Four million of these a year will each hold one wire of up to 2.5 mm² against a copper wall, inside a steel sleeve 3.7 mm wide. The datum is the inside of the sleeve's inboard face, at the floor of two edge notches that are 4.3 mm across overall and reach 0.45 mm in. The copper face is 8.0 mm away. A barb 1.2 mm wide points down from the datum face, from 1.3 to 2.5 mm below the notches, to hold the part down. Above 1.7 mm the space extends 0.9 mm inboard, widening to 1.7 mm from about 4 mm up, and reaches up to 6.8 mm, 4.5 mm wide, round a fixed post from −0.3 to 1.3 mm across and 2.2 to 5.5 mm up, whose inboard side slants from 0.9 mm at the foot to −0.3 mm at 4.2 mm up. Two tabs of the sleeve, 3.25 mm from the datum face and 1.7 to 3.2 mm up, stop the part when it has opened by 20°. It must shut on the copper by itself, open 2.2 mm under a screwdriver, press a 1.8 mm wire with 7 N, and bite when the wire is pulled with 50 N.

The force has to come from a long bending path in a small space, so the strip rises from the notches, leans inboard, bows over the post and comes down as a slanted leg. It is stamped from 0.3 mm stainless 301, spring hard.

The bow keeps the full 4.3 mm width because bending is greatest there: 7 N at 8 mm gives 7 × 8 / (4.3 × 0.3² / 6) = 870 MPa, against a yield of about 1350 MPa. Opening bends it harder: 9° of preload and 20° to the stop are 0.51 rad over some 11 mm of strip, so 190 000 × 0.15 × 0.51 / 11 = 1320 MPa on average, and past yield in the bow. A blade must therefore open each clamp to its stop once at assembly: this presets the bow by a part of the preload, and like openings after it are elastic. The leg then narrows gradually to 3.5 mm to run between the sleeve's plates, since a sudden step would raise the stress.

The tail is 3.1 mm wide. The shoulders left above it sit in the notches, and a 1.5 × 1.4 mm eye takes the barb. Inside bend radii are 1.2 mm, and 1.7 mm in the bow.

The last bend turns the tip to 42° below level, so that its sharp edge meets the wire. The shape is the seated one; the strip is formed wider for preload. Force and bite need testing.

CAD program (OpenSCAD, mm):

```openscad
// Clamp spring. Origin: between the shoulders, which stand in the notches of the cage, the steel sleeve.
// It lies in the middle of the strip's thickness, 0.15 mm from the sleeve's inboard face toward the copper wall.

$fn = 96;
eps = 0.01;

METAL_W = 4.3;
STRIP_W = 3.1;
BAR_T = 1.0;
WALL_X = 20.0;
CAGE_T = 0.3;
CAGE_X = 11.7;
CAGE_L = WALL_X + BAR_T + CAGE_T - CAGE_X;
NOTCH_Z = 21.8;
SPRING_T = 0.3;
KINK_R = 1.2;
BOW_R = 1.7;
SPRING_X = CAGE_X + CAGE_T + SPRING_T / 2;
TAIL_L = 3.4;
EYE_Z = 19.95;
EYE = [1.5, 1.4, SPRING_T / 2];  // width, height, corner radius; the eye takes the cage's barb
BACK_L = 1.6;
NECK_L = 0.9;
CROWN_L = 0.4;
LEG_L = 4.2;
LEG_W = 3.5;
TAPER_L = 2.2;  // the leg narrows gradually from the crown, where a step would raise the stress
KINK_ANGLE = 40;
BOW_ANGLE = 100;
LEG_ANGLE = 37;
SHIN_L = 2.0;
SHIN_ANGLE = 62;
TIP_ANGLE = 42;  // the tip turns back toward the wall, so that its edge bites
CROWN_X = 0.4;  // from the shoulders to the point that the leg swings about
CROWN_Z = 6.2;

// A path is a list of [x, y, heading]; ahead() and turn() return it with a line or an arc added.
function end(path) = path[len(path) - 1];

function ahead(path, length) =
    let (p = end(path))
    concat(path, [[p[0] + length * cos(p[2]), p[1] + length * sin(p[2]), p[2]]]);

function turn(path, radius, angle) =
    let (p = end(path), r = sign(angle) * radius, n = ceil(abs(angle) * $fn / 360))
    concat(path, [
        for (i = [1:n])
            let (a = p[2] + angle * i / n)
            [p[0] + r * (sin(a) - sin(p[2])), p[1] - r * (cos(a) - cos(p[2])), a]
    ]);

// Back with bow, and moving leg, whose tip rests with its edge on the contact wall
kink_r = KINK_R + SPRING_T / 2;
bow_r = BOW_R + SPRING_T / 2;
back = ahead([[0, 0, 90]], BACK_L);
kink = turn(back, kink_r, KINK_ANGLE);
neck = ahead(kink, NECK_L);
bow = turn(neck, bow_r, -BOW_ANGLE);
crown = ahead(bow, CROWN_L);
fall = turn(crown, bow_r, BOW_ANGLE - KINK_ANGLE - LEG_ANGLE - 90);
taper = ahead(fall, TAPER_L);
leg = ahead(taper, LEG_L - TAPER_L);
knee = turn(leg, kink_r, LEG_ANGLE - SHIN_ANGLE);
shin = ahead(knee, SHIN_L);
ankle = turn(shin, kink_r, SHIN_ANGLE - TIP_ANGLE);
reach = WALL_X - SPRING_X - end(ankle)[0] - SPRING_T / 2 * sin(TIP_ANGLE);
tip = ahead(ankle, reach / cos(TIP_ANGLE));

// Strip bent along a middle line that is drawn in the side view.
module strip(path, thickness, width) {
    function side(p, d) = [p[0] - d * sin(p[2]), p[1] + d * cos(p[2])];
    rotate([90, 0, 0])
        linear_extrude(width, center = true)
            polygon(concat(
                [for (p = path) side(p, -thickness / 2)],
                [for (i = [len(path) - 1:-1:0]) side(path[i], thickness / 2)]
            ));
}

module leg_relief() {
    linear_extrude(4 * CROWN_Z, center = true)
        polygon([
            [CROWN_X, METAL_W / 2],
            [end(taper)[0], LEG_W / 2],
            [CAGE_L, LEG_W / 2],
            [CAGE_L, METAL_W],
            [CROWN_X, METAL_W]
        ]);
}

module eye() {
    translate([0, 0, EYE_Z - NOTCH_Z])
        rotate([90, 0, 90])
            linear_extrude(2 * SPRING_T, center = true)
                offset(r = EYE[2])
                    square([EYE[0] - 2 * EYE[2], EYE[1] - 2 * EYE[2]], center = true);
}

difference() {
    union() {
        // Tail
        translate([-SPRING_T / 2, -STRIP_W / 2, -TAIL_L])
            cube([SPRING_T, STRIP_W, TAIL_L + eps]);
        strip(tip, SPRING_T, METAL_W);
    }
    // The leg narrows to run between the cage's plates
    leg_relief();
    mirror([0, 1, 0]) leg_relief();
    eye();
}
```
